Inside each rubber foot of a ladder, the sawn end of an aluminium box rail would press its thin edge into the rubber floor with up to 1,000 N; this piece lies between the two and spreads that load. The rail is 60 x 25.5 mm outside with 4 mm corners and walls of 1.5 to 1.75 mm, and the foot's socket has the same outline. The floor has five pockets, 7 x 22 mm, in a row at 11.4 mm pitch about the centre, each with a 3 mm drain, and rainwater must get from the rail into all of them; 80,000 are needed a year.

On its own the rail's end has about 262 mm² and would press on the rubber with 3.8 MPa, along an edge that can cut. A flat plate brings all the ribs between the pockets into play, about 730 mm², and the pressure falls to 1.4 MPa.

I blank it from 2 mm aluminium 5052-H32. It sits wet against an aluminium edge, and a steel plate there could set up a corrosion pair. It can therefore stay uncoated. The outline is 59.6 x 25.1 mm with 4 mm corners, 0.2 mm clear of the socket on each side, so it drops in freely. Five 3 mm holes at 11.4 mm pitch stand over the drains. Holes and outline are cut in one stroke of the press.

The model, in CadQuery:

```python
"""Foot plate."""

import cadquery as cq

RAIL_D, RAIL_T, RAIL_R = 60, 25.5, 4
POCKETS = 5
POCKET_PITCH = 11.4
FOOT_PLATE_T = 2
DRAIN = 3


def foot_plate(thickness):
    """Lies under the rail's sawn end and spreads its load over the foot's ribs; it drains into each pocket."""
    return (
        cq.Workplane("XY")
        .box(RAIL_D - 0.4, RAIL_T - 0.4, thickness)
        .edges("|Z")
        .fillet(RAIL_R)
        .pushPoints([((i - (POCKETS - 1) / 2) * POCKET_PITCH, 0) for i in range(POCKETS)])
        .circle(DRAIN / 2)
        .cutThruAll()
    )


result = foot_plate(FOOT_PLATE_T)
```
